A compressor cabinet of about 65 kg stands on four screw-in feet under a base of 1.5 mm steel sheet, and the sheet needs help where the feet push up. Each side has two feet 528 mm apart, whose M8 studs rise 16 mm from the sheet's underside and take a nut 6.8 mm high inside. Inside the base, room ends 31 mm outward of the line through the feet, 50 mm inward of it, and 41 mm beyond each foot; the pumps shake the floor, one foot may carry 320 N when the cabinet rocks, and 40 pieces are needed a year.

Without help, a foot's nut would bear on a patch 13 mm wide of thin sheet, which would dish and work loose under the pumps' shaking. A strip inside the base spreads that load.

One strip for both feet of a side is easier to place than two loose pads, and it fixes their 528 mm distance. It is 40 mm wide and 568 mm long, so there are 20 mm of steel from each hole's middle to the edge all round.

The stud limits the thickness. Of its 16 mm, the sheet takes 1.5 mm and the nut 6.8 mm. With a 5 mm strip, 2.7 mm of thread still stands out above the nut.

It is laser-cut from S235 plate, which can be welded to the steel base. The holes are 9 mm, the usual clearance for M8, and the corners are rounded to 4 mm.

The model, in build123d:

```python
"""Cabinet bar."""

from functools import cache
from build123d import *

CUT = Mode.SUBTRACT
CLEAR = {3: 3.4, 4: 4.5, 5: 5.5, 6: 6.6, 8: 9, 10: 11}
BAR_W = 40
BAR_T = 5
CABINET_FEET = [(x, y) for x in (-218, 218) for y in (-262, 266)]


def flat_bar(places):
    """Welded into the base, over the two feet of one side. x = 0 is the line through the feet, y = 0 the cabinet's middle, 2 mm from the strip's own, and z = 0 the face on the sheet."""
    with BuildPart() as bar:
        with BuildSketch():
            with Locations((0, (places[0][1] + places[1][1]) / 2)):
                RectangleRounded(BAR_W, places[1][1] - places[0][1] + BAR_W, 4)
            with Locations(*[(0, y) for _, y in places[:2]]):
                Circle(CLEAR[8] / 2, mode=CUT)
        extrude(amount=BAR_T)
    return bar.part


@cache
def make_cabinet_bar():
    return flat_bar(CABINET_FEET)


result = make_cabinet_bar()
```
